Each wheel of an outdoor rover runs in a housing that carries its axle's bearings and centres its gearmotor; six are needed a year. From the inner rail's inner face, outward, the housing passes through 42 H7 holes in two 4 mm rails, at 0 to 4 and 51 to 55 mm, and holds two 15 × 32 × 9 bearings between 40 and 84 mm, with the turning wheel hub at 89 mm; a 30 mm coupling turns inside, up to 35 mm. The motor plate's face lies 8 mm inward of the datum, with a 52.95 mm spigot 2 mm long, and shares four M6 screws at 13 mm above and below and 29.5 mm to either side of the axis. The chassis' underside is 27.5 mm below the axis, and the wheel, centred at 112 mm, brings 320 N upward and 256 N sideways at a radius of 112.5 mm.

Bearings, rails and motor must share one axis, so this is a turned part in 6061. The barrel and the bearing seat are cut in one chucking, and the motor's 53 mm register with the barrel held in a collet.

The 41.95 mm barrel slides into both rails. It ends 1 mm short of the hub. A 32 mm bore takes both bearings between a 28 mm shoulder and a circlip groove, with 0.5 mm for a shim that sets end float. The wall is 5 mm at the seat and 4.1 mm at the groove. The outer bearing's 1,440 N, 24.5 mm beyond the outer rail, bends the barrel with 35 N m, or about 7 MPa.

Behind the shoulder the bore widens to 33 mm, which leaves the coupling 1.5 mm all round. The 75 mm flange is milled flat at 27.5 mm, so nothing hangs below the chassis.

The model, in CadQuery:

```python
"""Bearing housing. z runs outward from the flange's motor face, so the inner rail's inner face is at z = 8; x points down."""

import math

import cadquery as cq

TYRE_D = 225
AXLE_Z = TYRE_D / 2
CLEARANCE = 85
BEARING_D = 32
BEARING_W = 9
BEARING_SPAN = 35
CLIP_D = 33.7
CLIP_GROOVE = 1.3
END_SHIM_T = 0.5
BARREL_D = 41.95
FLANGE_D = 75
FLANGE_T = 8
FLANGE_FLAT = AXLE_Z - CLEARANCE
HOUSING_L = 96
CAVITY_D, SHOULDER_D, SHOULDER_L, SEAT_Z, LEAD_IN = 33, 28, 4, 48, 0.5
REGISTER_D = 53
REGISTER_DEPTH = 2.5
MOUNT_HOLES = [(x, y) for x in (-13, 13) for y in (-29.5, 29.5)]
CLIP_Z = SEAT_Z + BEARING_SPAN + BEARING_W + END_SHIM_T
CLEAR = {3: 3.4, 4: 4.5, 5: 5.5, 6: 6.6, 8: 9}


def flange_outline():
    half_flat = math.sqrt((FLANGE_D / 2) ** 2 - FLANGE_FLAT**2)
    return (
        cq.Workplane("XY")
        .moveTo(FLANGE_FLAT, half_flat)
        .threePointArc((-FLANGE_D / 2, 0), (FLANGE_FLAT, -half_flat))
        .close()
    )


barrel, seat, register, cavity, shoulder = BARREL_D / 2, BEARING_D / 2, REGISTER_D / 2, CAVITY_D / 2, SHOULDER_D / 2

bore = (
    cq.Workplane("XZ")
    .polyline([(0, 0), (register, 0), (register, REGISTER_DEPTH), (cavity + LEAD_IN, REGISTER_DEPTH), (cavity, REGISTER_DEPTH + LEAD_IN),
               (cavity, SEAT_Z - SHOULDER_L), (shoulder, SEAT_Z - SHOULDER_L), (shoulder, SEAT_Z), (seat, SEAT_Z),
               (seat, CLIP_Z), (CLIP_D / 2, CLIP_Z), (CLIP_D / 2, CLIP_Z + CLIP_GROOVE), (seat, CLIP_Z + CLIP_GROOVE),
               (seat, HOUSING_L - LEAD_IN), (seat + LEAD_IN, HOUSING_L), (0, HOUSING_L)])
    .close()
    .revolve(360, (0, 0), (0, 1))
)
mount_holes = cq.Workplane("XY").pushPoints(MOUNT_HOLES).circle(CLEAR[6] / 2).extrude(FLANGE_T)

housing = (
    flange_outline()
    .extrude(FLANGE_T)
    .union(cq.Workplane("XY").circle(barrel).extrude(HOUSING_L).faces(">Z").edges().chamfer(2 * LEAD_IN))
    .cut(bore)
    .cut(mount_holes)
)

result = housing
```
